Two upright side members, outer faces 60 mm apart, tie together the wings, nose and undercarriage of a 1.4 kg tilt-rotor aircraft. With a floor and a lid they form a closed box that must resist twist. Positions in mm: x forward from the tail, z up from the ground.

Plates that cross between them, with 14 mm tabs through each member:

- Floor, 1.5 thick, underside z 95, and lid, 1.5 thick, top z 116: tabs at x 456, 520, 580, 640, 690.
- Wing decks, 2 thick, underside z 139: x 378, 414, 740, 776.
- Servo plate, 5 thick, underside z 123.5: x 800.
- Nose tray, 2 thick, underside z 94: x 812, 858.
- Cross frames, 1.5 thick, at x 427, 492, 600, 789, with ears from z 102 to 110.

Leads cross over the member between x 450 and 700, at z 118 and above. Full thrust lifts with 18 N at x 758 and 10.4 N at x 396, shared by the pair; the weight acts near x 610. Twist: 0.7 N m. 2,000 a year.

One flat profile can pick up every plate, so I laser-cut it from 1.5 mm birch plywood. It needs no tooling, and the slots place the whole frame for gluing.

Between the wings the web is 21 mm high and solid, because it is a wall of the box that takes the twist; lightening holes would cost stiffness there. It stays at z 116, so the motor leads pass over it. Under each wing it rises to z 145 as a tower that encloses the deck's slots, and forward it runs on to x 876 for the nose.

Bending is mild. Thrust gives at most 18 × 148 = 2.7 N m, half of it to each rail. At a pair of edge notches 17.9 mm of height is left, and the stress is at most 1,330 / 80 = 17 MPa, without help from floor and lid.

Slots are 0.15 mm larger than the tabs, for glue. The same piece serves both sides.

The model, in build123d:

```python
"""Rail. Drawn in X and height: a solid web, a tower under each wing, and the nose. The box's floor and lid lie in notches of its edges."""

from build123d import *

FRONT_X = 758
REAR_X = 396
SHAFTS_X = (FRONT_X, REAR_X)
SERVO_X, SERVO_TOP_Z = 800, 141  # the servo's shaft and its top; its lugs rest on the servo plate, SERVO_LUG below the top
SERVO_LUG = 12.5
PLY, RAIL_T, BOX_SKIN, TAB_L, TAB_PLAY = 2, 1.5, 1.5, 14, 0.15
KEEL_Z, BOX_TOP, BOX_TABS = 95, 116, (456, 520, 580, 640, 690)
RAIL = [(364, 132), (422, KEEL_Z), (770, KEEL_Z), (794, 90), (876, 90), (876, 112), (864, 124), (830, 124), (792, 145), (722, 145), (706, BOX_TOP),
        (446, BOX_TOP), (430, 145), (364, 145)]
FORMER_AHEAD = 31
BULKHEADS_X = (492, 600)
EAR_Z = (102, 110)
NOSE_FLOOR_Z = 94
NOSE_FLOOR_TABS = (812, 858)
DECK_Z = 139
DECK_TABS = (-18, 18)
SERVO_PLATE_T = 5
FORMERS_X = [wing + FORMER_AHEAD for wing in SHAFTS_X]
SERVO_PLATE_Z = SERVO_TOP_Z - SERVO_LUG - SERVO_PLATE_T

plates = [(KEEL_Z, BOX_SKIN, BOX_TABS), (BOX_TOP - BOX_SKIN, BOX_SKIN, BOX_TABS), (NOSE_FLOOR_Z, PLY, NOSE_FLOOR_TABS), (SERVO_PLATE_Z, SERVO_PLATE_T, [SERVO_X]),
          (DECK_Z, PLY, [shaft + x for shaft in SHAFTS_X for x in DECK_TABS])]
with BuildPart() as rail:
    with BuildSketch():
        Polygon(*RAIL, align=None)
        for z, thick, tabs in plates:
            with Locations(*[(x, z + thick / 2) for x in tabs]):
                Rectangle(TAB_L + TAB_PLAY, thick + TAB_PLAY, mode=Mode.SUBTRACT)
        with Locations(*[(x, sum(EAR_Z) / 2) for x in (*FORMERS_X, *BULKHEADS_X)]):
            Rectangle(RAIL_T + TAB_PLAY, EAR_Z[1] - EAR_Z[0] + TAB_PLAY, mode=Mode.SUBTRACT)
    extrude(amount=RAIL_T)

result = rail.part
```
